One identical cover closes each end of an air cylinder (10 bar, 15 bar proof). 24,000 a year. Heights run outward from the tube's end face.
- Tube: 63 bore, 68 outside, O-ring 59x2. The piston stops on the cover at -8.5.
- Four M8 tie rods on a 56 square; round nuts 12.8 across fill 6 to 27.5, flush with the mounting face, and pull up to 5.6 kN each.
- Machine plate: 15 thick, 38 H11 hole.
- Rod 20; bush 26 x 15; rod seal 28 outside, 4.5 groove.
- A 25 mm cushion spear reaches +14.5; its floating seal is 33 x 7.
- G3/8 port on one side, passage 6 or wider.
- Cushion needle on the same side, depths from that face: ring nut M10x0.75 seated at 6, bore 8 to 12.5, M5x0.5 to 18.5, 2.5 seat at 22. Air trapped round the spear leaves through it.
- Room: 85 square.

At 24,000 a year a die in A380 pays, and it can core the cavity, port, nut pockets and needle hole. The body is 75 square, with a floor 5.5 mm thick at the tube's seat and 4.3 mm behind the recess inside the spigot, a 3 mm rim and thin radial ribs in place of solid metal. One slide forms the port side.

Turning from outside gives the mounting face and a 37.8 mm boss, which paint brings to 38 d11. Turning from inside gives the 62.9 mm spigot, the seal grooves and the bush seat. The bush goes in from inside against a 21 mm shoulder, which also walls off the rod seal's groove.

An 8.5 mm drilling joins port and cavity. A 2 mm hole leads trapped air to the needle's chamber. Each nut bears on about 56 mm²: 5,600 / 56 = 100 MPa on average, against a yield of 160 MPa.

The model, in CadQuery:

```python
"""Cover."""

from math import cos, radians, sin, tan
import cadquery as cq

BORE = 63
TUBE_D = 68
BREAK = 0.5
COVER_W, COVER_T, CORNER_R, EDGE_R = 75, 27.5, 3, 1.5
BOSS_D, BOSS_H, BOSS_CHAMFER, HUB_D, MOUTH_D = 37.8, 15, 0.8, 40.2, 23  # painted, the boss is 38 d11 and centres the cover in the machine plate
BOSS_Z = COVER_T + BOSS_H
SIDE_DRAFT, CORE_DRAFT, STOCK = 0.5, 2, 0.5
RIM, LUG_R, POCKET_R = 3, 8.2, 2.5
FLOOR, FLOOR_R, ROOT_R = 5.5, 1, 0.8
RIB_T, RIB_Z, RIB_DRAFT, RIBS = 1.6, 23.5, 1.5, 8
PANEL_W, PANEL_H, PANEL_X, PANEL_Z, PANEL_PITCH, MARK_DEPTH = 5, 7, 24.7, 13.5, 15, 0.3
ARC_R, ARC_W, ARC_START, ARC_SPAN, ARROW_R = 7, 1, 105, 80, 1.3  # the turning arrow beside the needle
SPIGOT_D, SPIGOT_L, SPIGOT_LEAD = BORE - 0.1, 8.5, 1
RECESS_D, RECESS_Z, NOSE_D, NOSE_L = 54, 1.2, 37, 8  # the nose stands back, so air reaches the piston's face
TUBE_GROOVE_D, TUBE_GROOVE_W, TUBE_GROOVE_Z = 59.8, 2.7, -6.2
CAVITY_D, CAVITY_Z = 28, 18.5
CUSHION_GROOVE_D, CUSHION_GROOVE_W, CUSHION_GROOVE_Z = 33, 7, -6.5
ROD_GROOVE_D, ROD_GROOVE_W, ROD_GROOVE_Z = 28, 4.5, 36
BUSH_D, BUSH_L = 26, 15  # ISO 2795 bush in an H7 seat
LAND_D, LAND_Z = 21, CAVITY_Z + BUSH_L  # the shoulder that stops the bush and walls the rod seal's groove
PORT_D = 16.66
PORT_L = 15.5
PORT_MOUTH = 17.2
PORT_X, PORT_Z, PORT_BOSS_R = 7, 12.5, 10.3
PORT_CORE_D, PORT_CORE_L, PASSAGE_D = 15.25, 18, 8.5
NEEDLE_X, NEEDLE_Z, NEEDLE_BORE, NEEDLE_MOUTH = -9, 8, 8, 10.2
NEEDLE_BOSS_R, SADDLE_Z, NEEDLE_LEAD_D = 7, 7, 8.6
NEEDLE_BORE_L, NEEDLE_TAP_L, SEAT_L, SEAT_D = 12.5, 18.5, 22, 2.5  # depths from the port face
BLEED_D, BLEED_X, BLEED_Y, DRILLED_L = 2, -10, -17.9, 30
RETAINER_M = 10
RETAINER_PITCH = 0.75
RETAINER_TAP_L = 4.85
RETAINER_SEAT = 6
NEEDLE_M = 5
NEEDLE_PITCH = 0.5
TIE_SQUARE = 56
TIE_HOLE = 8.5
TIE_NUT_BORE = 13
TIE_NUT_Z = 6
TIE_SEAT_R = 0.5
PORT_FACE = cq.Plane(origin=(0, -COVER_W / 2, 0), xDir=(1, 0, 0), normal=(0, -1, 0))
TIE_GRID = (TIE_SQUARE, TIE_SQUARE, 2, 2)


def turned(*profile):
    """A body of revolution about z, from (diameter, z) corners."""
    return cq.Workplane("XZ").polyline([(d / 2, z) for d, z in profile]).close().revolve(360, (0, 0, 0), (0, 1, 0))


def ring(inner, outer, z, width):
    return turned((inner, z), (outer, z), (outer, z + width), (inner, z + width))


def taper(length, angle=CORE_DRAFT):
    """What draft adds to a diameter."""
    return 2 * length * tan(radians(angle))


def polar(r, angle, centre=(0, 0)):
    return centre[0] + r * cos(radians(angle)), centre[1] + r * sin(radians(angle))


def cover_casting():
    top, crown, end = COVER_T + STOCK, BOSS_Z + STOCK, -SPIGOT_L - STOCK
    half, lean = COVER_W / 2, taper(top, SIDE_DRAFT) / 2

    # a slide forms the port face square
    across = (
        cq.Workplane("XZ")
        .polyline([(-half, 0), (half, 0), (half - lean, top), (lean - half, top)]).close()
        .extrude(COVER_W, both=True)
    )
    along = (
        cq.Workplane("YZ")
        .polyline([(-half, 0), (half, 0), (half - lean, top), (-half, top)]).close()
        .extrude(COVER_W, both=True)
    )
    casting = across.intersect(along).edges("not #Z").fillet(CORNER_R).faces(">Z").edges().fillet(EDGE_R)

    # pocket between the four corner lugs
    width, gap = COVER_W - 2 * RIM, TIE_SQUARE - 2 * LUG_R
    outline = (
        cq.Sketch()
        .rect(width, gap)
        .rect(gap, width)
        .clean()
        .vertices("not (<X or >X or <Y or >Y)").fillet(LUG_R)
        .reset()
        .vertices("<X or >X or <Y or >Y").fillet(POCKET_R)
        .reset()
    )
    pocket = (
        cq.Workplane("XY", origin=(0, 0, top))
        .placeSketch(outline)
        .extrude(FLOOR - top, taper=CORE_DRAFT)
        .faces("<Z").edges().fillet(FLOOR_R)
    )
    casting = casting.cut(pocket)

    # ribs
    root = RIB_T + taper(RIB_Z - FLOOR, RIB_DRAFT)
    rib = (
        cq.Workplane("XZ")
        .polyline([(-root / 2, FLOOR), (root / 2, FLOOR), (RIB_T / 2, RIB_Z), (-RIB_T / 2, RIB_Z)]).close()
        .extrude((COVER_W - RIM) / 2, both=True)
    )
    for n in range(RIBS // 2):
        casting = casting.union(rib.rotate((0, 0, 0), (0, 0, 1), n * 360 / RIBS))

    # metal round the port and the needle, as far as the diagonal rib
    left, right = NEEDLE_X - NEEDLE_BOSS_R, PORT_X + PORT_BOSS_R
    section = (
        cq.Sketch()
        .push([(PORT_X, PORT_Z)]).circle(PORT_BOSS_R).reset()
        .push([(NEEDLE_X, NEEDLE_Z)]).circle(NEEDLE_BOSS_R).reset()
        .polygon([(left - 0.2, FLOOR), (right + RIM, FLOOR), (right + RIM, SADDLE_Z), (right + 0.2, SADDLE_Z),
                  (right, PORT_Z), (NEEDLE_X, PORT_Z), (left, NEEDLE_Z), (left - 0.2, FLOOR)])
        .clean()
    )
    beyond = (
        cq.Workplane("XY")
        .polyline([(-COVER_W, COVER_W), (COVER_W, -COVER_W), (COVER_W, COVER_W)]).close()
        .extrude(COVER_T)
    )
    metal = cq.Workplane("XZ", origin=(0, (RIM - COVER_W) / 2, 0)).placeSketch(section).extrude(-DRILLED_L).cut(beyond)
    casting = casting.union(metal)

    # boss, hub, nose and spigot
    boss, foot = BOSS_D + 2 * STOCK, HUB_D + taper(top - FLOOR, RIB_DRAFT)
    casting = casting.union(
        turned((0, crown), (boss, crown), (boss + taper(BOSS_H, RIB_DRAFT), top), (HUB_D, top), (foot, FLOOR + FLOOR_R),
               (foot + 2 * FLOOR_R, FLOOR), (TUBE_D + 2, 0), (TUBE_D + 1, -STOCK), (SPIGOT_D + 3 * STOCK, -STOCK),
               (SPIGOT_D + 2 * STOCK, end), (RECESS_D - 1, end), (NOSE_D + 1, -NOSE_L - STOCK), (0, -NOSE_L - STOCK)))
    recess = turned((NOSE_D, end), (RECESS_D, end), (RECESS_D - 1, RECESS_Z), (NOSE_D + 1, RECESS_Z))
    casting = casting.cut(recess.faces(">Z").edges("%CIRCLE").fillet(ROOT_R))

    # two sunk panels and the arrow beside the needle
    panels = (
        cq.Workplane(PORT_FACE)
        .center(PANEL_X, PANEL_Z)
        .rarray(1, PANEL_PITCH, 1, 2)
        .rect(PANEL_W, PANEL_H)
        .extrude(-MARK_DEPTH)
        .edges("|Y").fillet(BREAK)
    )
    inner, outer = ARC_R - ARC_W / 2, ARC_R + ARC_W / 2
    arc_mid, arc_end = ARC_START + ARC_SPAN / 2, ARC_START + ARC_SPAN
    arc = (
        cq.Workplane(PORT_FACE)
        .center(NEEDLE_X, NEEDLE_Z)
        .moveTo(*polar(outer, ARC_START))
        .threePointArc(polar(outer, arc_mid), polar(outer, arc_end))
        .tangentArcPoint(polar(inner, arc_end), relative=False)
        .threePointArc(polar(inner, arc_mid), polar(inner, ARC_START))
        .tangentArcPoint(polar(outer, ARC_START), relative=False)
        .close()
        .extrude(-MARK_DEPTH)
    )
    head = (
        cq.Workplane(PORT_FACE)
        .center(NEEDLE_X, NEEDLE_Z)
        .polyline([polar(ARROW_R, arc_end + 90 + turn, polar(ARC_R, arc_end)) for turn in (0, 120, 240)]).close()
        .extrude(-MARK_DEPTH)
    )
    return casting.cut(panels).cut(arc.union(head))


cover = cover_casting()
# turned from outside: mounting face, boss and mouth
cover = cover.cut(
    turned((0, BOSS_Z + 1), (2 * COVER_W, BOSS_Z + 1), (2 * COVER_W, COVER_T), (BOSS_D, COVER_T), (BOSS_D, BOSS_Z - BOSS_CHAMFER),
           (BOSS_D - 2 * BOSS_CHAMFER, BOSS_Z), (MOUTH_D + 2 * BREAK, BOSS_Z), (MOUTH_D, BOSS_Z - BREAK),
           (MOUTH_D, ROD_GROOVE_Z), (0, ROD_GROOVE_Z)))
# turned from inside: tube seat, spigot, nose, cavity, bush seat and its shoulder, then three seal grooves
cover = cover.cut(
    turned((0, -COVER_T), (COVER_W, -COVER_T), (TUBE_D + 4, 0), (SPIGOT_D, 0), (SPIGOT_D, SPIGOT_LEAD - SPIGOT_L),
           (SPIGOT_D - SPIGOT_LEAD, -SPIGOT_L), (RECESS_D - 4, -SPIGOT_L), (NOSE_D + 4, -NOSE_L),
           (CAVITY_D + 2 * BREAK, -NOSE_L), (CAVITY_D, BREAK - NOSE_L), (CAVITY_D, CAVITY_Z), (BUSH_D + BREAK, CAVITY_Z),
           (BUSH_D, CAVITY_Z + BREAK), (BUSH_D, LAND_Z), (LAND_D, LAND_Z), (LAND_D, BOSS_Z), (0, BOSS_Z)))
cover = cover.cut(ring(TUBE_GROOVE_D, TUBE_D, TUBE_GROOVE_Z, TUBE_GROOVE_W))
cover = cover.cut(ring(0, CUSHION_GROOVE_D, CUSHION_GROOVE_Z, CUSHION_GROOVE_W))
cover = cover.cut(ring(0, ROD_GROOVE_D, ROD_GROOVE_Z, ROD_GROOVE_W))
cover = (
    cover.copyWorkplane(cq.Workplane("XY", origin=(0, 0, COVER_T)))
    .rarray(*TIE_GRID)
    .cboreHole(TIE_HOLE, TIE_NUT_BORE, COVER_T - TIE_NUT_Z)
)
cover = (
    cover.edges("%CIRCLE")
    .filter(lambda e: abs(e.Center().z - TIE_NUT_Z) < 0.01 and abs(e.radius() - TIE_NUT_BORE / 2) < 0.01)
    .fillet(TIE_SEAT_R)
)
# port, and its passage to the cavity
cover = (
    cover.copyWorkplane(cq.Workplane(PORT_FACE))
    .moveTo(PORT_X, PORT_Z).cskHole(PORT_D, PORT_MOUTH, 90, PORT_L)
    .moveTo(PORT_X, PORT_Z).cboreHole(PASSAGE_D, PORT_CORE_D, PORT_CORE_L, DRILLED_L)
)
# the retainer's thread and seat; the needle's lead-in, bore, thread, chamber and seat
cover = (
    cover.copyWorkplane(cq.Workplane(PORT_FACE))
    .moveTo(NEEDLE_X, NEEDLE_Z).cskHole(RETAINER_M, NEEDLE_MOUTH, 90, RETAINER_TAP_L)
    .moveTo(NEEDLE_X, NEEDLE_Z).hole(RETAINER_M - RETAINER_PITCH, RETAINER_SEAT)
    .pushPoints([(NEEDLE_X, NEEDLE_Z, -RETAINER_SEAT)])
    .cskHole(NEEDLE_BORE, NEEDLE_LEAD_D, 60, NEEDLE_BORE_L - RETAINER_SEAT)
    .moveTo(NEEDLE_X, NEEDLE_Z).hole(NEEDLE_M, NEEDLE_TAP_L)
    .moveTo(NEEDLE_X, NEEDLE_Z).cboreHole(SEAT_D, NEEDLE_M - NEEDLE_PITCH, SEAT_L, DRILLED_L)
)
# bleed from the cushion room to the needle
cover = (
    cover.copyWorkplane(cq.Workplane("XY"))
    .moveTo(BLEED_X, BLEED_Y)
    .circle(BLEED_D / 2)
    .cutBlind(NEEDLE_Z)
)

result = cover
```
